At up to 38,500 rpm this shaft carries the rotor and the propeller of a racing quadcopter. With heights from the motor's foot, it runs in two bearings of 4 mm bore at 0.2 to 4.2 and 8.5 to 12.5; a spring washer, 0.5 mm high when fitted, lies on the upper one. A weak retaining compound holds the bearings' inner rings on the shaft. A 0.3 mm shim and a DIN 6799 clip for a 3.2 mm groove go under the lower one and take 6.5 N of upward thrust. The rotor's aluminium hub, bore 5.00 with a 0.2 mm chamfer at its foot, occupies 13.8 to 16.7. On it sits a propeller, bore 5 and 7 mm high, under an M5 lock nut 5 mm high, tightened by 0.5 N m past its own drag. Torque peaks at 0.13 N m. 2,000 a year, outdoors in dust and grass.

Bearing seats and propeller must run true at 38,500 rpm, so the shaft is turned from stainless 420, hardened, and ground on journal, hub seat and stud in one holding.

The journal is 3.99 mm and slips through the bearings, so assembly puts no force on the balls. A 6 mm collar from 13.0 to 13.8 has two jobs: its underside bears on the spring washer, and its top takes the rotor hub when the nut pulls down. 0.5 N m gives about 500 N, or 93 MPa on the collar's face outside the hub's chamfer. That clamp carries the torque together with the hub's press fit on 5.03 mm.

Above the hub the stud drops to 4.98, so it passes the hub's bore freely and centres the propeller. The M5 thread starts at 21.7, below the propeller's top, so the nut can always clamp, and the end at 29.2 fills it. The clip groove is 0.7 mm wide. The top has a 2.2 mm hole, 6 deep.

CAD program (FreeCAD, mm):

```python
"""Motor shaft."""

import math

import FreeCAD as App
import Part
from FreeCAD import Vector

M5 = 5
BEARING_BORE = 4
SEAT_EDGE = 0.2
LOW_BEARING_Z = 0.2
TUBE_TOP = 12.5
PRESS = 0.03
BELL_CEILING = 13.8
SEAT_Z = 16.7
SHIM_T = 0.3
WAVE_FITTED = 0.5
COLLAR_D, COLLAR_Z, COLLAR_R = 6, TUBE_TOP + WAVE_FITTED, 0.2
JOURNAL_D, JOURNAL_EDGE = BEARING_BORE - 0.01, 0.3  # a slip fit, so that no force of assembly passes the balls
STUD_D = M5 - 0.02  # it passes the bell's bore freely, and centres the propeller
CLIP_T = 0.6
CLIP_GROOVE_D = 3.2
CLIP_GROOVE_W = 0.7
CLIP_TOP = LOW_BEARING_Z - SHIM_T
SHAFT_END = -1.8
SHAFT_TOP = 29.2
SHAFT_EDGE = 0.5
STUD_BORE = 2.2
STUD_BORE_DEPTH = 6


def polyline(corners):
    """The open wire through the (x, z) corners, in the XZ plane."""
    return Part.makePolygon([Vector(x, 0, z) for x, z in corners])


journal, groove, fit, stud = JOURNAL_D / 2, CLIP_GROOVE_D / 2, (M5 + PRESS) / 2, STUD_D / 2
groove_top = CLIP_TOP - CLIP_T + CLIP_GROOVE_W
lower = polyline([(0, SHAFT_END), (journal - JOURNAL_EDGE, SHAFT_END), (journal, SHAFT_END + JOURNAL_EDGE), (journal, CLIP_TOP - CLIP_T),
                  (groove, CLIP_TOP - CLIP_T), (groove, groove_top), (journal, groove_top), (journal, COLLAR_Z - COLLAR_R)])
bend = COLLAR_R * (1 - math.sqrt(0.5))
collar_fillet = Part.Arc(Vector(journal, 0, COLLAR_Z - COLLAR_R),
                         Vector(journal + bend, 0, COLLAR_Z - bend),
                         Vector(journal + COLLAR_R, 0, COLLAR_Z)).toShape()
upper = polyline([(journal + COLLAR_R, COLLAR_Z), (COLLAR_D / 2, COLLAR_Z), (COLLAR_D / 2, BELL_CEILING),
                  (fit, BELL_CEILING), (fit, SEAT_Z - SEAT_EDGE), (stud, SEAT_Z), (stud, SHAFT_TOP - SHAFT_EDGE),
                  (stud - SHAFT_EDGE, SHAFT_TOP), (0, SHAFT_TOP), (0, SHAFT_END)])

profile = Part.Face(Part.Wire([lower, collar_fillet, upper]))
shaft = profile.revolve(Vector(0, 0, 0), Vector(0, 0, 1), 360)
bore = Part.makeCylinder(STUD_BORE / 2, STUD_BORE_DEPTH + 1, Vector(0, 0, SHAFT_TOP - STUD_BORE_DEPTH))

result = shaft.cut(bore)
Part.show(result)
```
